Please design the insulating cover for a heated card block that rides up and down on a lift. It keeps the warmth in and fingers off the metal.

Datum: the point on the supporting bracket's top face under the block's middle.

- Inside go a heating plate, 150 x 73 x 1.5 mm, and on it an aluminium block, 152 x 75 x 50 mm. With cards they weigh 0.8 kg.
- Four M3 screws come up through the bracket into the block at x = ±37.5, y = ±12.
- The heater's 3 mm lead goes down at x = 0, y = 30.
- A sliding plate passes 0.2 mm above the block's top, so nothing may stand higher than the block.
- The lift rises through an opening that reaches x = ±84.5 and y = -44 to +64.5.

The block is held at 37 °C and may reach 45 °C in a fault. Splashes of saline occur. Yearly need: 1,000.

A thousand a year of a plain open box suits an injection mould, and ABS stays stiff at 45 °C.

The floor is 3 mm thick and the walls 2.5 mm. With the heater's 1.5 mm and the block's 50 mm, the block's top lies at 54.5 mm. A rim level with it would leave nothing for the moulding's tolerance: at about ±0.3 mm it could stand 0.3 mm above the block and rub on the plate, which passes at 0.2 mm. So the rim ends 0.5 mm lower, at a height of 54 mm, and even at +0.3 mm it stays 0.2 mm below the block's top.

The box draws off its core with 1° of draft. Inside it measures 154.1 x 77.1 mm at the floor and 155.9 x 78.9 mm at the rim. That leaves an air gap of 1 to 2 mm round the block, which insulates and lets it drop in. The inside edge round the floor has a radius of 1.5 mm; the heater stops 2 mm short of the wall and so lies flat.

Outside, the rim is 160.9 x 83.9 mm, which clears the opening's front edge by 2 mm. The floor has four 3.4 mm screw holes and one of 7 mm for the lead.

The part in build123d (millimetres):

```python
"""Incubator jacket."""

import copy
import math
from build123d import *

UP = (0, 0, 1)
CUT = Mode.SUBTRACT
WALL = 2.5
DRAFT = math.tan(math.radians(1))
HEATER_LEAD_Y = 30
BRACKET = (120, 55, 6)
BRACKET_Z = 8
SEAT_Z = BRACKET_Z + BRACKET[2]
INCUBATOR_Y = -78
BLOCK = (152, 75, 50)
SLOT_PITCH = 12.5
JACKET_WALL, HEATER_T = 3, 1.5
JACKET_COVE, JACKET_CORNER = JACKET_WALL / 2, 2  # inside radii round the floor and up the corners
RIM_DROP = 0.5  # keeps the rim below the block's top, within the moulding's tolerance
JACKET_H = JACKET_WALL + HEATER_T + BLOCK[2] - RIM_DROP
BLOCK_Z = SEAT_Z + JACKET_WALL + HEATER_T
CLEARANCE = {2.5: 2.9, 3: 3.4, 3.5: 3.9, 4: 4.5, 5: 5.5, 6: 6.6}
STANDING = (Align.CENTER, Align.CENTER, Align.MIN)


def about(middle, size):
    return middle - size / 2, middle + size / 2


def facing(point, way):
    """A place at the point whose z looks along the way."""
    return Location(Plane(point, z_dir=way))


def rod(d, points, way, length, mode=Mode.ADD):
    """A cylinder from each of the points along the way."""
    with Locations(*[facing(p, way) for p in points]):
        Cylinder(d / 2, length, align=STANDING, mode=mode)


def drafted(w, l, z, radius, mode=Mode.ADD, draft=DRAFT, end=0):
    """A round-cornered block, w by l at z[0], that narrows by the mould's draft toward z[1], where its edges have the radius end."""
    less = abs(z[1] - z[0]) * draft
    with BuildPart() as solid:
        for at, by in ((z[0], 0), (z[1], less)):
            with BuildSketch(Plane.XY.offset(at)):
                RectangleRounded(w - 2 * by, l - 2 * by, radius)
        loft(ruled=True)
        if end:
            fillet(solid.edges().group_by(Axis.Z)[-1 if z[1] > z[0] else 0], end)
    add(solid.part, mode=mode)


def grid(x, y, z):
    """Every point with one of those x, y and z."""
    x, y, z = ([v] if isinstance(v, (int, float)) else v for v in (x, y, z))
    return [(a, b, c) for a in x for b in y for c in z]


class Screws:
    """A row of like screws. Each enters its thread at one of the mouths, along the way, and clamps a grip of that thickness."""

    def __init__(self, kind, d, length, mouths, way, grip):
        self.kind, self.d, self.length, self.grip = kind, d, length, grip
        self.places = [facing(p, -Vector(way)) for p in mouths]

    def at(self, *places):
        """The row, once in each of the places."""
        row = copy.copy(self)
        row.places = [a * b for a in places for b in self.places]
        return row

    def within(self, place):
        """The row as a piece that stands at the place sees it."""
        return self.at(place.inverse())

    def both_sides(self):
        row = copy.copy(self)
        flip = lambda v: (-v.X, v.Y, v.Z)
        row.places = self.places + [facing(flip(p.position), flip(p.z_axis.direction)) for p in self.places]
        return row

    def of_side(self, side):
        row = self.both_sides()
        row.places = [p for p in row.places if p.position.X * side > 0]
        return row


def clear(*rows):
    """Clearance holes for the rows' screws."""
    for row in rows:
        with Locations(*row.places):
            Cylinder(CLEARANCE[row.d] / 2, row.grip, align=STANDING, mode=CUT)
        if row.kind == "Countersunk":
            sink = 1.12 * row.d
            with Locations(*[p * Pos(0, 0, row.grip - sink) for p in row.places]):
                Cone(0, sink, sink, align=STANDING, mode=CUT)


BLOCK_SCREWS = Screws("Button", 3, 14, grid((-3 * SLOT_PITCH, 3 * SLOT_PITCH), about(INCUBATOR_Y, 24), BLOCK_Z), UP, BLOCK_Z - BRACKET_Z)
JACKET = BLOCK[0] + 2 * JACKET_WALL + 1, BLOCK[1] + 2 * JACKET_WALL + 1

grow = 2 * JACKET_H * DRAFT
w, l = (size + grow for size in JACKET)
with BuildPart() as jacket:
    drafted(w, l, (JACKET_H, 0), JACKET_CORNER + WALL, end=JACKET_COVE + WALL)
    drafted(w - 2 * WALL, l - 2 * WALL, (JACKET_H, JACKET_WALL), JACKET_CORNER, CUT, end=JACKET_COVE)
    clear(BLOCK_SCREWS.within(Pos(0, INCUBATOR_Y, SEAT_Z)))
    rod(7, [(0, HEATER_LEAD_Y, 0)], UP, JACKET_WALL, CUT)

result = jacket.part
```
